A thin code disc must turn with a servo motor's shaft, true and square to it. This piece connects the two. Distances run rearward from the shaft's last shoulder.

- Shaft end: stainless steel, 6.019 to 6.027 mm diameter, 4.7 mm long; the shoulder's flat face is 7.3 mm across.
- Disc: steel foil 0.1 mm thick, 10.02 mm bore, 26 mm outside; front face at 4.2 mm. Its etched windows begin at radius 7.35 mm, and no metal may shine through them.
- Reading head behind the disc, from radius 6.8 mm outward, at 5.7 mm. A circuit board follows at 7.3 mm.
- A fixed wall lies 0.6 mm in front of the shoulder.
- Speed 4,000 rpm, both ways; up to 80 °C.
- 20,000 a year. The disc is read to 12,800 counts a turn, so runout counts directly as error.

Runout decides the making. The hub is turned from 6061-T6 bar, with the disc's spigot, its shoulder and the bore cut in one holding, so they share one axis. Parting and facing touch only the far end.

The body is 14 mm across: 2 mm of shoulder all round, for a groove and the foil's bond, yet 0.35 mm inside the first windows. It is 4.2 mm long, so pressing it home against the shaft's shoulder also sets the disc's height. The spigot is 10 mm, 0.02 mm under the disc's bore, and 1 mm long; it stays clear of the head and the board.

Turning can't leave a sharp corner at the spigot's foot. On a plain shoulder, even a tool nose of 0.1 mm radius leaves a fillet that holds the foil, with its 0.01 mm of play a side, about 0.06 mm off the shoulder, where it may tilt. So the shoulder has a groove round the spigot's foot, 0.5 mm wide and 0.2 mm deep, and the fillet lies below the foil's seat; 1.5 mm of shoulder is left for the bond.

The bore is 6 mm H7. Against the shaft end that gives at least 0.007 mm of interference. Aluminium outgrows stainless steel by only 6 × 6e-6 × 60 = 0.002 mm at 80 °C, so the hub still grips. Chamfers of 0.3 mm ease the press.

The part in CadQuery (millimetres):

```python
"""Encoder hub. The disc lies on the hub's shoulder, z = 0, and is centred by the spigot.

z runs forward, against the brief's distances: the shaft's shoulder is at z = 4.2.
STUB_FRONT (the shaft's shoulder) and DISC_Z (the disc) are counted from the motor's mounting face; only their difference is used.
"""

import cadquery as cq

STUB_D = 6
STUB_FRONT = -50.8
HUB_D, HUB_SPIGOT_D, HUB_SPIGOT_H, DISC_Z = 14, 10, 1, -55
GROOVE_W, GROOVE_DEPTH = 0.5, 0.2  # round the spigot's foot, so that the tool's fillet stays clear of the disc

spigot = cq.Workplane("XY").circle(HUB_SPIGOT_D / 2).extrude(-HUB_SPIGOT_H)
groove = (
    cq.Workplane("XY")
    .circle(HUB_SPIGOT_D / 2 + GROOVE_W)
    .circle(HUB_SPIGOT_D / 2)
    .extrude(GROOVE_DEPTH)
)

hub = (
    cq.Workplane("XY")
    .circle(HUB_D / 2)
    .extrude(STUB_FRONT - DISC_Z)
    .union(spigot)
    .faces(">Z")
    .workplane(origin=(0, 0, 0))
    .hole(STUB_D)
    .faces("<Z or >Z")
    .edges()
    .chamfer(0.3)
    .cut(groove)
)

result = hub
```
